Pallets come into a palletizing cell on hand trucks, up to 90 mm out of line, and this piece must lead them onto a straight guide. The guide is a stainless wall 4 mm thick and 135 mm high, with its top and bottom edges folded back 45 mm toward the cabinet; from the end of its pallet-side face, the cabinet's side is 127 mm away behind that face, and the aisle in front is open. A pallet's corner can press anywhere on the piece with 500 N, people's shins pass close by, and with one at each of two guides, left and right, 200 are needed a year.

To catch 90 mm of error the mouth must open by a little more. A leg 190 mm long at 30° to the guide moves the tip back by 190 × sin 30° = 95 mm and still clears the cabinet. A short straight part, 30 mm long, continues the guide's face and gives the weld a square edge.

The worst push is at the tip: 500 N × 216 mm to the weld, on a section 135 mm high. The guide's wall is 4 mm thick there, and alone it would see 108,000 / 360 = 300 MPa, beyond the yield of stainless 304, and stay bent beside the weld. So two stainless ribs 4 mm thick stand behind the piece: they carry the guide's folded edges on, 45 mm deep at the weld, until they meet the leg's back 96 mm further on, and are welded to both. Wall and ribs together have a section modulus of about 4,300 mm³, which makes 108,000 / 4,300 = 25 MPa. Beyond the ribs the leg stands alone for 110 mm: at 6 mm thickness that is 55,000 / 810 = 68 MPa. At the guide's own 4 mm it would be 153 MPa, too near yield for a harder knock. The welded joint is still to be tested.

The sheet is laser-cut and bent once, with a 6 mm inside radius, and the ribs are laser-cut and welded to its back. The two corners at the tip are rounded to 8 mm for the shins. The laser leaves the long edges sharp, so at the tip, the top and the bottom they are rounded to 2 mm, and so are the ribs' outer edges. The shape is the same either way up, so one part serves both sides.

CAD program (CadQuery, mm):

```python
"""Flare."""

import math
import cadquery as cq

GUIDE_HIGH = 135
GUIDE_WIDE = 45  # its folded edges
GUIDE_THICK = 4
FLARE, FLARE_ANGLE, FLARE_THICK = (30, 190), 30, 6
FLARE_EDGE = 2  # radius of the edges that shins can meet

ANGLE = math.radians(FLARE_ANGLE)
TIP = (-FLARE[1] * math.sin(ANGLE), -FLARE[0] - FLARE[1] * math.cos(ANGLE))
OUTSIDE = (0, -FLARE[0])
INSIDE = (-FLARE_THICK, -FLARE[0] + FLARE_THICK * math.tan(ANGLE / 2))
SECTION = [
    TIP,
    OUTSIDE,
    (0, 0),
    (-FLARE_THICK, 0),
    INSIDE,
    (TIP[0] - FLARE_THICK * math.cos(ANGLE), TIP[1] + FLARE_THICK * math.sin(ANGLE)),
]

# A rib's outline: it carries a folded edge of the guide on to the leg's back, and is drawn into the sheet's metal, where it is welded
RIB = [
    (-FLARE_THICK / 2, 0),
    (-GUIDE_WIDE, 0),
    (-GUIDE_WIDE, -FLARE[0] - (GUIDE_WIDE - FLARE_THICK / 2) / math.tan(ANGLE)),
    (-FLARE_THICK / 2, -FLARE[0]),
]

# The bent sheet, with its inside radius at the bend
flare = (
    cq.Workplane("XY", origin=(0, 0, -GUIDE_HIGH / 2))
    .polyline(SECTION).close()
    .extrude(GUIDE_HIGH)
    .edges(cq.selectors.NearestToPointSelector((*INSIDE, 0))).fillet(FLARE_THICK)
    .edges(cq.selectors.NearestToPointSelector((*OUTSIDE, 0))).fillet(2 * FLARE_THICK)
    .edges(cq.selectors.ParallelDirSelector(cq.Vector(math.cos(ANGLE), -math.sin(ANGLE), 0))).fillet(8)
)

for z in (-GUIDE_HIGH / 2, GUIDE_HIGH / 2 - GUIDE_THICK):
    flare = flare.union(cq.Workplane("XY", origin=(0, 0, z)).polyline(RIB).close().extrude(GUIDE_THICK))

tip = flare.edges("|Z").sort(lambda e: e.Center().y)[:2]  # from here the rounding runs on along the top and the bottom
ribs = flare.edges("|Y").filter(lambda e: e.Center().x < 1 - GUIDE_WIDE and abs(e.Center().z) > GUIDE_HIGH / 2 - 1)
result = flare.newObject(tip.vals() + ribs.vals()).fillet(FLARE_EDGE)
```
